Inside an actuator's tube, this part turns a screw's rotation into the rod's stroke and works the end switches. Datum: screw axis; X across, Y up, Z rearward from the middle of the part's web.

- Screw: Tr12 × 2, steel, greased.
- Rod: 20 mm outside, M17 × 1 inside, 21.5 mm deep, its end at Z −7. A 2.5 mm pin, 4.5 mm from that end, locks it from the side at either half turn, reaching to 7.4 mm from the axis.
- Tube: side walls at X ±13.25, ceiling at Y 11.5. Screw ports leave guideways from Y −5.9 to 7.3 at −X and to 4.9 at +X.
- Switch plungers at Y −14.1, moving along X: free tip at 8.2, changeover 7.2 ± 0.4, solid at 4.5. At the ends of the stroke they stand at Z ±3.5. The switches are pegged to a strip whose top lies at Y −17.3; they reach to X 3.8 and, with the pegs' heads, up to Y −10.5. The lower screw port at +X begins at X 9.3 and reaches down to Y −10.7.
- Stops, each met 5 mm beyond the end of the stroke: a boss of 13.4 mm bore behind, its face at Z 13.5 when the rod is in; a 15.7 mm ring ahead, at Z −31.5 when the rod is out.
- 200 N, 900 N blocked; 0.8 N m. −30 to +70 °C; 50,000 a year.

Thread, guide and cam in one piece call for a moulding, and acetal slides well on greased steel and aluminium. Bore and threads are turned afterwards in one chucking, which keeps them coaxial.

Wings on a 2 mm web run in the guideways with 0.2 mm of play and take the screw's torque. Ribs lengthen them to 15.5 mm, and their chamfered rear edges lead into the tube.

A spigot carries 17 mm of M17 × 1. The weakest section is the relief behind it, 15.6 mm outside and 12.5 mm inside: 900/68 = 13 MPa. Two slots, half a turn apart, take the lock pin.

The screw thread has 0.3 mm of end play, because acetal grows more than steel.

The cam hangs below on a leg. Its flat presses a plunger to X 5.7, between changeover and solid. Ramps 5.5 mm long start at 9.1, so they pass 0.9 mm outside a free tip. The gate lies on a flat on the crown, 0.8 mm under the ceiling.

The model, in build123d:

```python
"""Drive nut."""

import math
from build123d import *

CORE_DRAFT = 2.5
TUBE_W = 29.5
TUBE_H = 33
TUBE_TOP = 13  # above the rod axis
TUBE_WALL = 1.5
PORTS = [(-11.7, 9.7), (-11.7, -8.3), (11.7, -8.3), (11.9, 7.3)]  # the far upper screw sits lower than the near one
PORT_R = 2.4
ROD_THREAD = 17
RELIEF_D = 15.6
RELIEF_W = 2
SLOT_W = 2.7
SLOT_FLOOR = 7.4
LEAD = 2
NUT_BORE = 10
NUT_ROOT = 12.5
THREAD_ANGLE = 30
NUT_GROOVE = 0.9
NUT_AT, NUT_REAR, NUT_SHOULDER, NUT_SPIGOT = -18, 8.5, -7, 19.5  # rear face and shoulder from the nut's middle web
NUT_HUB_D, NUT_RIB, NUT_WEB, NUT_PLAY, NUT_UNDER = 17, 2.2, 2, 0.2, -9.2
NUT_CORE, NUT_DRAFT, NUT_LEAD_IN, NUT_CHAMFER = 9.3, 0.6, 1.7, 0.6
GATE_FLAT = 0.6  # the gate's flat lies so far below the running play, which keeps the vestige off the tube
NUT_CROWN = TUBE_TOP - TUBE_WALL - NUT_PLAY - GATE_FLAT
NUT_NOSE = NUT_SHOULDER - NUT_SPIGOT
CAM_FLAT, CAM_RAMP, CAM_RISE = 3, 5.5, 3.4  # its toe passes 0.9 above a free plunger, and its flat holds the switch over at the stop
CAM_W, CAM_LEG_W, CAM_FOOT, CAM_TOP = 4.3, 2.8, -16.6, -11.2
SWITCH_PRESSED = 9.2  # by the cam's flat, +-0.8 with the play of nut, strip and pegs: 0.3 past the lowest changeover and 0.4 off the stop at worst
SWITCH_LINE = -3.5
CAM_FACE = SWITCH_LINE + SWITCH_PRESSED


def slope(degrees):
    return math.tan(math.radians(degrees))


def peg(spot, root, tip, d, draft=CORE_DRAFT):
    """A drafted boss or core pin, d across at its tip."""
    way = 1 if tip > root else -1
    return Solid.make_cone(d / 2 + abs(tip - root) * slope(draft), d / 2, abs(tip - root), Plane((*spot, root), z_dir=(0, 0, way)))


def bore(spot, start, end, d):
    return Solid.make_cylinder(d / 2, abs(end - start), Plane((*spot, min(start, end))))


def thread_groove(root_d, mouth_d, width):
    """One turn of the trapezoidal groove, from its root out past its mouth."""
    root, mouth = root_d / 2, mouth_d / 2 + math.copysign(0.2, mouth_d - root_d)
    wide = width / 2 + abs(mouth - root) * slope(THREAD_ANGLE / 2)
    with BuildPart() as groove:
        with BuildLine():
            Helix(LEAD, LEAD, root)
        with BuildSketch(Plane.XZ):
            Polygon((root, -width / 2), (mouth, -wide), (mouth, wide), (root, width / 2), align=None)
        sweep(is_frenet=True)
    return groove.part


def turned(profile):
    """A round piece from its (radius, z) corners."""
    with BuildPart() as piece:
        with BuildSketch(Plane.XZ):
            Polygon(*profile, align=None)
        revolve(axis=Axis.Z)
    return piece.part


def nut_wings():
    """(side, lower edge, upper edge) of the wings that run between the tube's screw ports."""
    return [(math.copysign(1, top[0]), low[1] + PORT_R + NUT_PLAY, top[1] - PORT_R - NUT_PLAY) for top, low in (PORTS[:2], PORTS[:1:-1])]


def nut_moulding():
    reach, crown, face = TUBE_W / 2 - TUBE_WALL - NUT_PLAY, NUT_CROWN, CAM_FACE
    ribs = [((side * (reach + 6) / 2, y), reach - 6, NUT_RIB) for side, low, high in nut_wings() for y in (low + NUT_RIB / 2, high - NUT_RIB / 2)]
    ribs.append(((0, (crown + 7) / 2), NUT_RIB, crown - 7))
    with BuildPart() as nut:
        with BuildSketch():  # middle web
            Circle(crown + GATE_FLAT - 0.1)
            with Locations((0, crown)):  # flat for the gate
                Rectangle(TUBE_W, TUBE_H, align=(Align.CENTER, Align.MIN), mode=Mode.SUBTRACT)
            for side, low, high in nut_wings():
                with Locations((side * reach / 2, (low + high) / 2)):
                    Rectangle(reach, high - low)
            with Locations((0, NUT_UNDER)):
                Rectangle(TUBE_W, TUBE_H, align=(Align.CENTER, Align.MAX), mode=Mode.SUBTRACT)
            with Locations((face, CAM_FOOT)):
                Rectangle(CAM_LEG_W, -CAM_FOOT - 7, align=Align.MIN)
        extrude(amount=NUT_WEB / 2, both=True)
        for end in (NUT_REAR, NUT_SHOULDER):  # guide ribs to both sides
            for spot, width, height in ribs:
                with BuildSketch():
                    with Locations(spot):
                        Rectangle(width, height)
                extrude(amount=abs(end), dir=(0, 0, math.copysign(1, end)), taper=NUT_DRAFT)
        chamfer(nut.edges().group_by(Axis.Z)[-1], NUT_CHAMFER)  # leads them into the tube
        add(peg((0, 0), 0, NUT_REAR, NUT_HUB_D - 0.4, NUT_DRAFT))
        add(peg((0, 0), 0, NUT_NOSE, ROD_THREAD, NUT_DRAFT))
        with BuildSketch(Plane.XZ.offset(-CAM_FOOT)):  # cam for the end switches
            toe, back = CAM_FLAT / 2 + CAM_RAMP, face + CAM_W
            Polygon((face, -CAM_FLAT / 2), (face + CAM_RISE, -toe), (back - 0.1, -toe), (back, 0), (back - 0.1, toe), (face + CAM_RISE, toe), (face, CAM_FLAT / 2), align=None)
        extrude(amount=CAM_FOOT - CAM_TOP)
        with BuildSketch(Plane.XY.offset(NUT_SHOULDER - RELIEF_W - 0.5)):  # slots for the lock pin, half a turn apart
            with PolarLocations(SLOT_FLOOR + 1, 2):
                Rectangle(2, SLOT_W)
        extrude(amount=NUT_SPIGOT - RELIEF_W, dir=(0, 0, -1), taper=-NUT_DRAFT, mode=Mode.SUBTRACT)
        add([peg((0, 0), NUT_NOSE, 0, NUT_CORE, NUT_DRAFT), peg((0, 0), NUT_NOSE, NUT_NOSE + NUT_LEAD_IN, NUT_CORE + 0.3, 45)], mode=Mode.SUBTRACT)  # core and lead-in of the thread
        add([peg((0, 0), NUT_LEAD_IN, 0, NUT_CORE, 45), peg((0, 0), NUT_REAR, NUT_LEAD_IN, NUT_CORE + 2 * NUT_LEAD_IN, NUT_DRAFT)], mode=Mode.SUBTRACT)  # the hub clears the screw
    return nut.part


spigot = ROD_THREAD / 2
with BuildPart() as nut:
    add(nut_moulding())
    add(turned([(spigot - 0.6, NUT_NOSE), (spigot + 1, NUT_NOSE), (spigot + 1, NUT_SHOULDER), (RELIEF_D / 2, NUT_SHOULDER), (RELIEF_D / 2, NUT_SHOULDER - RELIEF_W),
                (spigot, NUT_SHOULDER - RELIEF_W), (spigot, NUT_NOSE + 0.6)]), mode=Mode.SUBTRACT)
    add(bore((0, 0), NUT_NOSE, NUT_REAR, NUT_BORE), mode=Mode.SUBTRACT)
    groove = thread_groove(NUT_ROOT, NUT_BORE, NUT_GROOVE)
    first = (LEAD / 2 - NUT_AT) % LEAD + LEAD * math.floor(NUT_NOSE / LEAD - 1)
    for k in range(math.ceil((NUT_LEAD_IN + LEAD / 2 - first) / LEAD)):
        add(groove.moved(Location((0, 0, first + k * LEAD))), mode=Mode.SUBTRACT, clean=False)

result = nut.part
```
